Design the hub of a track idler. It turns on a fixed axle and carries a 16 mm thick steel disc at its middle.

Measure along the axle from the disc's mid-plane.
- Two 6204-2RS C3 bearings, 20 × 47 × 14 mm, with their outer faces at ±35 mm. The axle has a 26 mm collar between them, and the nuts clamp the inner rings.
- A lip seal outside each bearing, 47 mm outside and 7 mm wide.
- Fork arms on both sides, with their inner faces at ±46 mm.

The outer rings rotate with the hub, under a load that always points the same way: up to 6.3 kN from the track. The nuts must not preload the bearings against each other. Mud and water are constant. The machine has two idlers, so 400 hubs a year.

The load stands still while the outer rings turn, so loose rings would creep in their seats. Both seats must therefore grip. They are drawn at 46.98 mm for N7, 46.967 to 46.992 mm, the usual fit for ball bearings in wheel hubs. M7 isn't tight enough: it allows a bore of 47.000 mm and the ring may measure 46.989, which leaves it 0.011 mm loose. At worst N7 leaves 0.003 mm, and nearly every pair is tight.

I turn the hub from thick S355 tube, 60 mm outside, which leaves 6.5 mm of wall round the bearings. Welding to the disc would distort finished seats, so they are rough-turned first and bored to size afterwards.

The 40 mm bore between the seats clears the axle's collar and forms a shoulder 3.5 mm high behind each bearing. The shoulders are at ±20.8 mm and the bearings' inner faces at ±21. That 0.2 mm lets the inner rings meet the collar before the outer rings meet the shoulders. Tight outer rings don't float, so the second bearing has to be pressed in on both rings at once until it stops on the collar. The nuts then clamp the inner rings without loading one bearing against the other.

Each seat runs on outward to hold the seal, so one bore serves both. The hub is 88 mm long and clears each fork arm by 2 mm.

CAD program (CadQuery, mm):

```python
"""Idler hub."""

import cadquery as cq

HOUSING_D, HOUSING_BORE, HOUSING_L = 60, 40, 88
BEARING_D = 47
BEARING_W = 14
BEARING_SPAN = 70
IDLER_SEAT = BEARING_D - 0.02  # the middle of N7, because the outer rings turn under a load that stands still
BEARING_FLOAT = 0.2  # between each outer ring and its shoulder, so that the nuts can't preload the pair


def housing_outline(d):
    """The seat of one bearing and its seal, from its shoulder to its mouth."""
    seat, shoulder, end = d / 2, BEARING_SPAN / 2 - BEARING_W - BEARING_FLOAT, HOUSING_L / 2
    return [(HOUSING_BORE / 2, shoulder), (seat, shoulder), (seat, end - 0.8), (seat + 0.5, end)]


d = IDLER_SEAT

half = [*housing_outline(d), (HOUSING_D / 2, HOUSING_L / 2)]
housing = (
    cq.Workplane("XZ")
    .polyline([*half, *[(x, -z) for x, z in reversed(half)]])
    .close()
    .revolve(360, (0, 0, 0), (0, 1, 0))
)

result = housing
```
